In the slow stage of a crawler's final drive, four planets turn between a sun of 19 teeth (module 4, 20°, shift +0.3) and a ring of 89 teeth, with their axes 108 mm from the sun's. At rated torque each mesh pushes with 30 kN, at peak with 45 kN, in both directions. The planet runs directly on two needle cages side by side, each 75 mm outside and 42 mm wide, at about 100 rpm in gear oil. Between the washers at its ends there are 84.5 mm. 800 planets are needed a year.

The tooth count follows from the neighbours: (89 − 19) / 2 = 35. The sun's shift of +0.3 is matched by −0.3 here, which keeps the 108 mm centre distance.

The width is 84 mm, the length of both cages, and leaves 0.5 mm of end play between the washers. At peak the teeth carry 45,000 / (84 × 4) = 134 N/mm² before the form factor. As each tooth is pushed from one side by the sun and from the other by the ring, it bends both ways every turn, so I choose case-hardened 16MnCr5.

The 75 mm bore is itself the needles' outer race. It takes the sum of both meshes, 60 kN at rated torque, so it must be as hard as the flanks, and it is ground after hardening. Between bore and tooth roots there are 26 mm of steel, which keeps the race round under load.

The blank is turned and hobbed; the bore's edges are broken by 0.5 mm so that the cages enter.

CAD program (build123d, mm):

```python
"""Second planet."""

from math import acos, atan2, cos, degrees, hypot, pi, radians, sin, tan
from build123d import *

MODULE, SHIFT, BACKLASH, RING_TEETH = 4, 0.3, 0.2, 89
PRESSURE_ANGLE = radians(20)
SUN_TEETH = {1: 13, 2: 19}
PLANET_W = {1: 35, 2: 84}
PLANET_TEETH = {k: (RING_TEETH - z) // 2 for k, z in SUN_TEETH.items()}
NEEDLE_OD = {1: 58, 2: 75}


def polar(r, angle):
    return r * cos(radians(angle)), r * sin(radians(angle))


def flank(module, teeth, shift, thicker, low, high):
    """Points (radius, degrees from the tooth's middle) up an involute flank of 20 degrees."""
    pitch_r = module * teeth / 2
    base, involute = pitch_r * cos(PRESSURE_ANGLE), lambda a: tan(a) - a
    half = (pi * module / 2 + 2 * shift * module * tan(PRESSURE_ANGLE) + thicker) / (2 * pitch_r) + involute(PRESSURE_ANGLE)
    low = max(low, base)
    return [(r, degrees(half - involute(acos(base / r)))) for r in (low + (high - low) * (k / 6) ** 1.5 for k in range(7))]


def root_fillet(module, teeth, shift):
    """Points as for a flank, along the curve that the hob's rounded tip leaves below it."""
    pitch_r, tip = module * teeth / 2, 0.2 * module
    sunk = (1.25 - shift) * module - tip
    offset = (pi * module + BACKLASH) / 4 - (1.25 * module - tip) * tan(PRESSURE_ANGLE) - tip / cos(PRESSURE_ANGLE)
    for normal in map(radians, (0, 25, 42, 54, 62, 66)):
        x, y = sunk * tan(normal) + tip * sin(normal), pitch_r - sunk - tip * cos(normal)
        yield hypot(x, y), degrees(pi / teeth - atan2(x, y) + (sunk * tan(normal) - offset) / pitch_r)


def toothed(module, teeth, shift=0, socket=0):
    """A gear's outline, a tooth on +x. With socket (its backlash): the hole that takes such teeth."""
    if socket:
        side = flank(module, teeth, shift, socket, socket_r(module, teeth, shift), tip_r(module, teeth, shift) + module / 4)
        foot = [(socket_r(module, teeth, shift), side[0][1])]
    else:
        foot = list(root_fillet(module, teeth, shift))
        side = flank(module, teeth, shift, -BACKLASH / 2, foot[-1][0] + 0.1 * module, tip_r(module, teeth, shift))
    (root, toe), step, edges = foot[0], 360 / teeth, []
    for middle in (k * step for k in range(teeth)):
        at = lambda r, a: Vector(polar(r, middle + a))
        edges += [Edge.make_three_point_arc(*(at(side[-1][0], way * side[-1][1]) for way in (-1, 0, 1))), Edge.make_three_point_arc(*(at(root, a) for a in (toe, step / 2, step - toe)))]
        for way in (1, -1):
            edges.append(Edge.make_spline([at(r, way * a) for r, a in side]))
            if side[0][0] > root + 1e-6:
                edges.append(Edge.make_spline([at(r, way * a) for r, a in (*foot, side[0])]))
    face = Face(Wire(edges))
    return face if face.normal_at().Z > 0 else -face


def tip_r(module, teeth, shift=0):
    return module * (teeth / 2 + 1 + shift)


def socket_r(module, teeth, shift=0):
    return module * (teeth / 2 - 0.8 + shift)


stage = 2

with BuildPart() as planet:
    extrude(toothed(MODULE, PLANET_TEETH[stage], -SHIFT), PLANET_W[stage])
    Hole(NEEDLE_OD[stage] / 2)
    chamfer(planet.edges().filter_by(GeomType.CIRCLE).sort_by(SortBy.RADIUS)[:2], 0.5)

result = planet.part
```
